Three of these gears run between sun and ring in a 6:1 robot joint.
- Sun: 12 teeth, module 0.6, pressure angle 20°, shift +0.4. Ring: 60 teeth, shift −0.4.
- Distance from sun's axis to this gear's axis: 10.8.
- Backlash: 0.02 in each mesh, since the joint may have little play.
- Bearing: a drawn-cup needle bearing, Ø6.5 outside and 6 long, is pressed into the gear and takes its shape from the bore.
- Sideways: thrust washers, Ø8, stand 6.2 apart.
- Load: 46 N at each mesh at peak, in both directions; 500 rpm on the pin at rated speed.
- Greased for life.
- 18,000 a year.

The neighbours settle the teeth. Between 12 and 60 there is room for (60 − 12) / 2 = 24. At module 0.6 the plain centre distance is already 10.8, so the sun's +0.4 has to be answered by −0.4 here. Each tooth is thinned by 0.01, its half of the backlash.

The width is 6, the needle bearing's length, which leaves 0.1 to the washer on each side. The bore is 6.48, so the cup is held by 0.02. Nearly 3 of steel remains between bore and tooth roots.

At 46 N the bending stress is only some 40 MPa, so wear matters more. I take 16MnCr5, hobbed and case-hardened 0.1 deep. A tooth is about 0.76 thick, and this case leaves it a tough core. Bore and faces are ground afterwards, held by the teeth, so that they run true to them. Both ends have the same chamfers, and the gear can go in either way round.

CAD program (build123d, mm):

```python
"""Planet."""

from math import acos, cos, degrees, hypot, pi, radians, sin, sqrt, tan
from build123d import *

LEAD = 0.3  # chamfer on bore and tooth tips, at both ends
PIN_PRESS = 0.02
NEEDLE_BEARING = (3, 6.5, 6)  # HK0306
MODULE = 0.6
PRESSURE_ANGLE = 20
PLANET_TEETH = 24
SHIFT = 0.4  # plus on the sun, minus on planets and ring
THINNING = 0.01
PLANET_TIP_D = MODULE * (PLANET_TEETH + 2 - 2 * SHIFT)
PLANET_BORE = NEEDLE_BEARING[1] - PIN_PRESS
FACE_WIDTH = NEEDLE_BEARING[2]


def polar(r, angle):
    return r * cos(radians(angle)), r * sin(radians(angle))


def spaced(count, start=0):
    return [start + 360 * k / count for k in range(count)]


def corners(section):
    """(radius, z) round a turned section, which is given as (diameter, z) or (diameter, z, chamfer)."""
    plain = [Vector(p[0] / 2, p[1]) for p in section]
    out = []
    for k, here in enumerate(plain):
        ways = [(plain[k - 1] - here).normalized(), (plain[(k + 1) % len(plain)] - here).normalized()]
        out += [here + way * section[k][2] for way in ways] if len(section[k]) > 2 else [here]
    return [(p.X, p.Y) for p in out]


def half_section(section):
    with BuildSketch(Plane.XZ, mode=Mode.PRIVATE) as sketch:
        Polygon(*corners(section), align=None)
    return sketch.sketch


def flank(teeth, shift, thinning, root_d, tip_d):
    """(radius, degrees from the tooth's middle) up one involute flank."""
    alpha = radians(PRESSURE_ANGLE)
    base = MODULE * teeth / 2 * cos(alpha)
    half = (pi / 2 + 2 * shift * tan(alpha) - thinning / MODULE) / teeth + tan(alpha) - alpha
    first, last = (sqrt(max((d / 2 / base) ** 2 - 1, 0)) for d in (root_d, tip_d))
    radii = [base * hypot(1, first + (last - first) * sqrt(k / 5)) for k in range(6)]
    return [(r, degrees(half - tan(acos(base / r)) + acos(base / r))) for r in radii]


def gear_outline(teeth, side, root_d, start=0):
    (first_r, foot), (tip_r, land) = side[0], side[-1]
    with BuildLine(mode=Mode.PRIVATE) as tooth:
        for hand in (-1, 1):
            Spline(*[polar(r, hand * turn) for r, turn in side])
            if first_r > root_d / 2 + 0.01:
                Line(polar(root_d / 2, hand * foot), polar(first_r, hand * foot))
        CenterArc((0, 0), tip_r, -land, 2 * land)
        CenterArc((0, 0), root_d / 2, foot, 360 / teeth - 2 * foot)
    with BuildSketch(mode=Mode.PRIVATE) as sketch:
        make_face([edge.rotate(Axis.Z, a) for a in spaced(teeth, start) for edge in tooth.edges()])
    return sketch.sketch


def spur_outline(teeth, shift):
    root_d, tip_d = MODULE * (teeth - 2.5 + 2 * shift), MODULE * (teeth + 2 + 2 * shift)
    return gear_outline(teeth, flank(teeth, shift, THINNING, root_d, tip_d), root_d)


PLANET_SECTION = [(PLANET_BORE, 0, LEAD), (PLANET_TIP_D, 0, LEAD), (PLANET_TIP_D, FACE_WIDTH, LEAD), (PLANET_BORE, FACE_WIDTH, LEAD)]


def cut_teeth(teeth, shift, z, width):
    """What the hob takes out of a blank."""
    with BuildPart(mode=Mode.PRIVATE) as gaps:
        with BuildSketch(Plane.XY.offset(z)):
            Circle(MODULE * (teeth + 4) / 2)
            add(spur_outline(teeth, shift), mode=Mode.SUBTRACT)
        extrude(amount=width)
    return gaps.part


with BuildPart() as planet:
    revolve(half_section(PLANET_SECTION), Axis.Z)
    add(cut_teeth(PLANET_TEETH, -SHIFT, 0, FACE_WIDTH), mode=Mode.SUBTRACT)

result = planet.part
```
